Two switch holders slide round a 17 mm plastic drum, and each is clamped by one M2 x 8 screw whose head seats 12.6 mm from the drum's axis. Design what that screw pulls on, inside the drum's T-groove: the groove is open by 2.4 mm at the surface, and 5.4 mm wide inside up to 7.2 mm from the axis, with a core of 4.1 mm radius at the bottom. It must slide when the screw is slack, must not turn with the screw, and is laid in before the groove's end cap goes on; 6,000 a year.

The screw's tip reaches to 4.6 mm from the axis, so I put the inner face at 4.5: nearly the whole thread is used and nothing touches the core. The outer face is a crown of 7.2 mm radius, like the groove, so it bears evenly under both lips, 1.2 mm on each side of the opening. That leaves 2.7 mm of thickness, over six turns of M2 thread.

It is 4.8 mm long in the 5.4 mm groove and slides freely. Round the drum it measures 6 mm, so it can't spin: its diagonal is 7.7 mm.

Plastic could strip at this thread, and steel isn't needed for a hand-tight M2. I saw it from 6061 flat bar, mill the crown, then drill and tap it in a jig. For such a plain piece a casting or moulding tool has nothing to save.

The model, in build123d:

```python
"""Groove nut."""

from build123d import *

TEE_D = 14.4
GROOVE_NUT_W, GROOVE_NUT_L, GROOVE_NUT_X = 6, 4.8, 4.5
CLAMP_M = 2
OUTWARD = (Align.MIN, Align.CENTER)


def facing(origin, normal):
    return Plane(origin, z_dir=normal).location


with BuildPart() as nut:
    with BuildSketch():
        with Locations((GROOVE_NUT_X, 0)):
            Rectangle(TEE_D, GROOVE_NUT_W, align=OUTWARD)
        Circle(TEE_D / 2, mode=Mode.INTERSECT)
    extrude(amount=GROOVE_NUT_L / 2, both=True)
    with Locations(facing((TEE_D / 2, 0, 0), (1, 0, 0))):
        Hole(CLAMP_M / 2)

result = nut.part
```
